Six lithium-ion packs of 435 g each stand in a circle under a flat cover and must not rattle when their instrument lands on the seabed or is set down on deck. Taking the circle's centre as datum, the packs are about 56 mm square and centred on a radius of 118 mm, and 7 mm is left between their tops and the cover. The cover has a central opening of 172 mm and, over each pack, a 12 mm hole for its lead on a radius of 106 mm; six spacer tubes, 10 mm across, pass between the packs on a radius of 138 mm. We build 30 instruments a year.

Packs differ a little in height, so something soft must fill the 7 mm gap and press on all six. A sheet of foam 10 mm thick is squeezed by 3 mm, or 30%, and keeps a light, even load on every pack.

One ring is quicker to fit than six separate pads, and it can be stuck to the cover beforehand. Its outside is 260 mm, which leaves 3 mm to the spacer tubes, so it needs no notches. Its bore is 184 mm, 6 mm back from the edge of the cover's opening. The 38 mm wide band lies across the inner and middle part of each pack.

Six 12 mm holes match those in the cover, and the leads rise straight through. The piece is flat and is cut from sheet in one pass, with no tool to pay for.

The model, in build123d:

```python
"""Battery pad. Drawn free; the cover squeezes it from 10 to 7 on the packs."""

from math import cos, radians, sin
from build123d import *

PACKS = 6
FOAM_T = 10
FOAM_RADII = (92, 130)
LEAD_HOLE = 12
LEAD_R = 106
STANDING = (Align.CENTER, Align.CENTER, Align.MIN)


def polar(r, angle):
    return r * cos(radians(angle)), r * sin(radians(angle))


PACK_TURNS = [(k + 0.5) * 360 / PACKS for k in range(PACKS)]
LEAD_HOLES = [polar(LEAD_R, turn) for turn in PACK_TURNS]

with BuildPart() as pad:
    Cylinder(FOAM_RADII[1], FOAM_T, align=STANDING)
    Hole(FOAM_RADII[0])
    with Locations(*LEAD_HOLES):
        Hole(LEAD_HOLE / 2)

result = pad.part
```
